A basin of disinfectant has to stay topped up from the tank above it, and your float works the valve. All sizes are from the pivot.

The liquid should settle 39 to 59 mm below the pivot. When it drops, the float must push up a 4 mm valve stem that stands 9 mm behind the pivot, its tip 3.1 above it, and lift it 1.6 mm. That takes up to 1.7 N, at about 10 mm of lever. A rib 9 behind and 6 below stops the float when it's level.

Two open-topped cradles, with slots 4.2 wide, stand 7.4 to 10 mm either side of the middle. Ahead, the floor is 17 below for the first 31 mm, then falls away to 129. There's room for 155 forwards and 30 to each side, but only 21 to each side over the shallow floor. Ahead of the pivot, keep within 3 above it. It sits in dilute chlorine and peroxide for years. 1,000 a year.

The float's weight opens the valve, so it must be heavy enough in air and still float. PP withstands the liquid, and moulding gives lever, cup and pivots in one piece.

A cup open at the bottom does both jobs: it traps air, and has no joint that could leak. It is 54 mm across and 50 deep, centred 96 mm ahead of the pivot. It weighs about 21 g, so it gives 0.21 N × 96 = 20 N mm against the 1.7 × 10 = 17 the stem needs. The lever adds a little; the margin is thin and wants a test.

The liquid lifts the float soon after it reaches the cup's rim, so the depth of 50 sets the level, inside the 39 to 59 asked for.

The lever is a channel 14 mm wide and 6 deep under a 2.6 mm top, stiff and light, and its tail runs 16 mm back under the stem. Trunnions of 4 mm drop into the cradles. The mould parts at their height.

The part in CadQuery (millimetres):

```python
"""Float. An upturned cup on a lever; the origin is the pivot."""

import math
import cadquery as cq

FLOAT_REACH = 96
FLOAT_D = 54
FLOAT_DEEP = 50
LEVER_W = 14
LEVER_TAIL = 16
LEVER_T = 2.6
LEVER_DEEP = 6
TRUNNION_D = 4


def tan(degrees):
    return math.tan(math.radians(degrees))


def drafted(width, depth, radius, z, height, draft, at=(0, 0)):
    """A rounded block that narrows as it runs from z over height, up or down."""
    plane = cq.Plane((*at, z), (1, 0, 0), (0, 0, math.copysign(1, height)))
    outline = cq.Sketch().rect(width, depth).vertices().fillet(radius)
    return cq.Workplane(plane).placeSketch(outline).extrude(abs(height), taper=draft)


def pin(d, length, draft, at=(0, 0, 0)):
    """A cone that narrows over its length from at, up or down: a moulded boss or a core pin."""
    tip = d / 2 - abs(length) * tan(draft)
    return cq.Workplane(
        obj=cq.Solid.makeCone(
            d / 2, tip, abs(length), cq.Vector(*at), cq.Vector(0, 0, math.copysign(1, length))
        )
    )


beam, middle = FLOAT_REACH + LEVER_TAIL, ((FLOAT_REACH - LEVER_TAIL) / 2, 0)
lever = (
    drafted(beam, LEVER_W, 3, 0, LEVER_T, 2, middle)
    .union(drafted(beam, LEVER_W, 3, 0, -LEVER_DEEP, 1, middle))
    .cut(drafted(beam - 3.8, LEVER_W - 3.8, 1.2, -LEVER_DEEP, LEVER_DEEP, 1, middle))
    .union(pin(FLOAT_D, LEVER_T, 2, (FLOAT_REACH, 0, 0)))
    .union(pin(FLOAT_D, -FLOAT_DEEP, 1, (FLOAT_REACH, 0, 0)))
    .cut(pin(FLOAT_D - 4.4, FLOAT_DEEP, 1, (FLOAT_REACH, 0, -FLOAT_DEEP)))
)
for side in (-1, 1):
    trunnion = (
        cq.Workplane("XZ", origin=(0, side * (LEVER_W / 2 - 1), 0))
        .circle(TRUNNION_D / 2)
        .extrude(-side * 6)
    )
    lever = lever.union(trunnion)

result = lever
```
